- Tub for the removable battery of a toy quadcopter, handled by children.
- Millimetres from the aircraft's middle; z from the ground; nose −y.
- Cell: 8.5 wide, 18 high, 22 long, plus 2 for its protection circuit. May swell by 10% in width.
- Socket: nose 5.7×2.3 and 4.2 long, keyed by 0.9 bevels on its two corners toward −y, tip down at z 17.0, y 14.4; above it a head 7.4×2.3×2.0. It must find its plug without side load.
- Plug on the aircraft: 6.8×3.4 outside, top z 20.0.
- Bay that guides the foot: inside 11.8 wide, y −14.6 to 16.9 at its mouth, z 23.6; closes in by 0.55° a side; floor z 16.7.
- ABS lid: skirt comes down to z 30.5; four keys on it, at x 0 and y 0, reach 1.1 lower and are 3.8 wide at the root and 3.2 at the tip. Two fingers inside end at z 23.3, 0.1 above the socket's head, and hold it down as it is plugged in. Its latch hooks, inner faces at x ±10.0 within y ±3.5, must move in by 0.7 but not much further.
- Falls from 1.5 m; 200,000 a year.

A soft pouch cell needs a hard shell when a child carries it about. ABS gives one at 1.05 mm and can be cemented to the ABS lid.

The cell stands on edge. Its pocket is 9.4 mm wide at the floor, which leaves the 10% for swelling. A 1.0 mm partition keeps the cell off the connector.

The socket's nose hangs through a keyed hole with 0.2 mm of play all round, and its head rests on a shelf. The case can move only 0.1 mm in the bay, so the socket can always centre itself on the plug. A recess under the shelf takes the plug's shroud.

The outside tapers by 0.55°, like the bay, and the foot has a 0.8 mm chamfer to find the mouth. Four notches in the rim locate the lid. Two small stops on each side end at x = 8.9 and limit the hooks to about 1 mm of travel.

An injection mould of two halves forms all of it.

The model, in CadQuery:

```python
"""Battery case."""

import cadquery as cq

WALL = 1.0
DRAFT = 0.7
HOOK_W = 7.0
CATCH_Z = 25.0
STOP_X = 8.9
CASE_X, CASE_FRONT, CASE_BACK, CASE_Z, CASE_TOP, CASE_WALL, CASE_LEAD_IN, CASE_KEY_W, CASE_KEY_H = 5.95, -14.7, 17.0, 16.8, 30.5, 1.05, 0.8, 4.0, 1.2
POWER_Y = 14.4
POWER_W = 5.7
POWER_T = 2.3
POWER_KEY = 0.9
POWER_WALL = 0.55
POWER_PLUG_H = 5.2
POWER_DEPTH = 3.0
POWER_NOSE_L = 4.2
POWER_HEAD_H = 2.0
POWER_PLAY = 0.2
BOARD_Z = 14.0
BOARD_T = 0.8
BOARD_TOP = BOARD_Z + BOARD_T
CELL_Z = CASE_Z + CASE_WALL
POWER_Z = BOARD_TOP + POWER_PLUG_H - POWER_DEPTH


def rib(x0, x1, y0, y1, z0, z1, draft=DRAFT, corner=0.0):
    """A block of the given plan at z0, which narrows toward z1."""
    plan = cq.Sketch().rect(abs(x1 - x0), abs(y1 - y0))
    if corner:
        plan = plan.vertices().fillet(corner).reset()
    base = cq.Plane(((x0 + x1) / 2, (y0 + y1) / 2, z0), (1, 0, 0), (0, 0, 1 if z1 > z0 else -1))
    return cq.Workplane(base).placeSketch(plan).extrude(abs(z1 - z0), taper=draft)


def slab(width, *profile):
    """A profile of corners (x, z), drawn out along y to both sides."""
    return cq.Workplane("XZ").polyline(profile).close().extrude(width / 2, both=True)


def both_sides(half):
    """An outline that is symmetric about x = 0, from its corners on the +x side."""
    return [*half, *((-x, y) for x, y in reversed(half) if x)]


def case_body(less, z0, z1, draft=DRAFT):
    """The battery's plan, smaller by less, from z0 to z1."""
    return rib(less - CASE_X, CASE_X - less, CASE_FRONT + less, CASE_BACK - less, z0, z1, draft, max(1.5 - less, 0.5))


def case_keys(play=0.0):
    """A cross whose four ends are the notches in the case's rim and the keys on the lid that locate it."""
    key = slab(40, *both_sides([(CASE_KEY_W / 2 - 0.3 - play, CASE_TOP - CASE_KEY_H), (CASE_KEY_W / 2 - play, CASE_TOP)]))
    return key.union(key.rotate((0, 0, 0), (0, 0, 1), 90))


def power_section(more=0.0):
    """The keyed outline of the socket's nose, grown by more."""
    x, y, key = POWER_W / 2 + more, POWER_T / 2 + more, POWER_KEY + 0.6 * more
    return both_sides([(x - key, -y), (x, key - y), (x, y)])


def plug_recess():
    """Room for the plug under the case's rear end, and the keyed hole in which the socket's nose floats."""
    x, y = POWER_W / 2 + POWER_WALL + 0.35, POWER_T / 2 + POWER_WALL + 0.35
    nose = (
        cq.Workplane("XY", origin=(0, POWER_Y, POWER_Z))
        .polyline(power_section(POWER_PLAY))
        .close()
        .extrude(POWER_NOSE_L)
    )
    return rib(-x, x, POWER_Y - y, CASE_BACK + 1, CASE_Z - 1, POWER_Z + POWER_DEPTH + 0.15).union(nose)


def make_battery_case():
    partition, shelf = POWER_Y - POWER_T / 2 - POWER_WALL - 0.35, POWER_Z + POWER_NOSE_L
    pocket = (
        case_body(CASE_WALL + 0.1, CASE_TOP, CELL_Z, 0.55)
        .faces("<Z")
        .edges()
        .chamfer(0.25)
        .cut(rib(-CASE_X, CASE_X, partition - WALL, CASE_BACK + 1, CASE_Z, shelf, 0.55))  # the socket's head rests on this shelf
        .cut(rib(-CASE_X, CASE_X, partition - WALL + 0.05, partition + 0.1, shelf, shelf + POWER_HEAD_H + 0.4, 0.55))  # a wall between it and the cell
    )
    case = (
        case_body(0.1, CASE_TOP, CASE_Z, 0.55)
        .faces("<Z")
        .edges()
        .chamfer(CASE_LEAD_IN)
        .cut(pocket)
        .cut(case_keys())
    )
    for y in (1 - HOOK_W / 2, HOOK_W / 2 - 1):  # stops, so that the lid's hooks can't be pinched in too far
        stop = rib(CASE_X - 0.7, STOP_X, y - 0.6, y + 0.6, CASE_TOP - CASE_KEY_H - 0.1, CATCH_Z + 1.4)
        case = case.union(stop).union(stop.rotate((0, 0, 0), (0, 0, 1), 180))
    return case.cut(plug_recess())


result = make_battery_case()
```
